Two decks, mirrored left and right, tie an underwater vehicle's side plates to its hull cradles. All sizes are in mm from centreline and midlength. The side plate has M3 threads 164.5 out, at 60, 120 and 180 fore and aft, and its 36 × 6 tab rises through the deck at midlength, 161.5 to 167.5 out. The cradles have M3 threads 69 and 79 out, 123 ahead and 143 behind, beside horns that reach 60 out; a cable clip takes M3 at 57 out, 33 ahead. Two thrusters hang below by four M3 on a 19 square, centred 108 out and 98 fore and aft, turned 30° outboard toward midlength, each pushing 30 N on an axis 49 below. A 93 mm duct stands through the deck 112.5 out, and floats lie flat on top, with M4 screws from below at 84.5 out/169.5 and 144.5 out/81.5, fore and aft. Sea water; 600 a year.

The deck is a flat plate full of holes, so I laser-cut it from 3 mm 6061-T6 and anodise it. A thruster's 30 N at 49 mm makes 1.5 N m at its foot, which is about 39 N on each of two screws 19 mm apart. The M3 clearance holes are countersunk on top, because the floats lie there.

I make the hole pattern the same at both ends. One piece, turned end for end, then serves both sides, at the price of four unused cradle holes and one unused clip hole.

The duct gets a 96 mm well, about 1.5 mm clear all round. A 37 mm wide gap runs from the well to the outer edge for the side plate's tab. That leaves the two halves joined only inboard, so the inner edge steps from 62 to 52 mm there and keeps a bridge 12.5 mm wide. Outboard, the side plate joins them. At the ends the 62 mm edge passes the cradle's horns with 2 mm to spare. The cable clip's hole is tapped straight into the sheet.

The model, in OpenSCAD:

```openscad
// Deck.

$fn = 96;

CLEAR = [[2, 2.4], [2.5, 2.9], [3, 3.4], [4, 4.5], [5, 5.5]];
SINK = 2.24;  // a countersunk head, in diameters
SIDE_X = 161.5;  // inner face
SIDE_T = 6;  // thickness
TAB_W = 36;
DECK_T = 3;
DECK_IN = 62;
DECK_OUT = 168.5;
DECK_END = 202;
BRIDGE_X = 52;  // the deck's way round the vertical thruster
BRIDGE_Y = 40;
WELL_D = 96;
DECK_SCREW_Y = [-180, -120, -60, 60, 120, 180];
DECK_CLIP = [57, 33];
TUBE_L = 256;
FACE_Y = -198;  // face of the front flange, and the dome's centre
RIM_L = 10;
TUBE_Y = FACE_Y + RIM_L;
BACK_Y = TUBE_Y + TUBE_L + RIM_L;  // face of the rear flange
PLATE_T = 10;
TIE_ROD_L = 60;
CRADLE_Y = [TUBE_Y + TIE_ROD_L, BACK_Y + TIE_ROD_L];  // front faces of the two cradles
ARM_SCREW_X = [69, 79];
FLOAT_X = 114.5;  // middle of a float's screw pattern
FLOAT_Y = 125.5;
BOSS_GRID = [60, 88];
TOE = 30;
THRUSTER_X = 96.5;
THRUSTER_Y = 118;
FOOT_H = 49;
FOOT_GRID = 19;
FOOT_Z = 23;
SIDES = [-1, 1];
LIFT_X = SIDE_X - FOOT_H;
eps = 0.01;

DECK_FOOT_HOLES = [
    for (e = SIDES, i = SIDES, k = SIDES)
        let (x = i * FOOT_GRID / 2, z = FOOT_Z + k * FOOT_GRID / 2)
        [THRUSTER_X + x * cos(TOE) + z * sin(TOE),
         e * (THRUSTER_Y + x * sin(TOE) - z * cos(TOE))]
];
DECK_SINKS = concat(
    [for (y = DECK_SCREW_Y) [SIDE_X + SIDE_T / 2, y]],
    DECK_FOOT_HOLES,
    [for (x = ARM_SCREW_X, y = CRADLE_Y, e = SIDES) [x, e * (y + PLATE_T / 2)]]
);
DECK_FLOAT_HOLES = [
    for (e = SIDES, s = SIDES)
        [FLOAT_X + s * BOSS_GRID[0] / 2, e * (FLOAT_Y - s * BOSS_GRID[1] / 2)]
];
DECK_TAPS = [for (e = SIDES) [DECK_CLIP[0], e * DECK_CLIP[1]]];

function unit(v) = v / norm(v);
function xy(c) = [c[0], c[1]];

// Points of the arc that rounds corner p, between its neighbours a and b.
function corner_arc(a, p, b, r, steps = 24) =
    let (
        u = unit(a - p),
        v = unit(b - p),
        half = acos(u * v) / 2,
        centre = p + unit(u + v) * r / sin(half),
        start = p + u * r / tan(half) - centre,
        from = atan2(start[1], start[0]),
        turn = sign(u[1] * v[0] - u[0] * v[1]) * (180 - 2 * half)
    )
    [for (i = [0 : steps])
        centre + r * [cos(from + turn * i / steps), sin(from + turn * i / steps)]];

// A polygon through corners [x, y, fillet radius].
module outline(corners) {
    n = len(corners);
    polygon([
        for (i = [0 : n - 1])
            each corner_arc(xy(corners[(i + n - 1) % n]), xy(corners[i]),
                            xy(corners[(i + 1) % n]), corners[i][2])
    ]);
}

module drilled(places, d) {
    for (p = places)
        translate([p[0], p[1], -eps])
            cylinder(d = d, h = DECK_T + 2 * eps);
}

module countersunk(places, d) {
    head_r = SINK * d / 2;
    drilled(places, lookup(d, CLEAR));
    for (p = places)
        translate([p[0], p[1], DECK_T - head_r])
            cylinder(r1 = 0, r2 = head_r + eps, h = head_r + eps);
}

// One piece serves both sides: it has the holes for cradle and cable clip at both ends.
module deck() {
    edge = [
        [DECK_OUT, DECK_END, 3],
        [DECK_IN, DECK_END, 20],
        [DECK_IN, BRIDGE_Y + 15, 10],
        [BRIDGE_X, BRIDGE_Y, 10]
    ];
    difference() {
        linear_extrude(DECK_T)
            outline(concat(edge, [for (i = [3 : -1 : 0]) [edge[i][0], -edge[i][1], edge[i][2]]]));
        drilled([[LIFT_X, 0]], WELL_D, $fn = 240);
        translate([LIFT_X, -TAB_W / 2 - 0.5, -eps])
            cube([DECK_OUT - LIFT_X + eps, TAB_W + 1, DECK_T + 2 * eps]);
        countersunk(DECK_SINKS, 3);
        drilled(DECK_FLOAT_HOLES, lookup(4, CLEAR));
        drilled(DECK_TAPS, 3);
    }
}

deck();
```
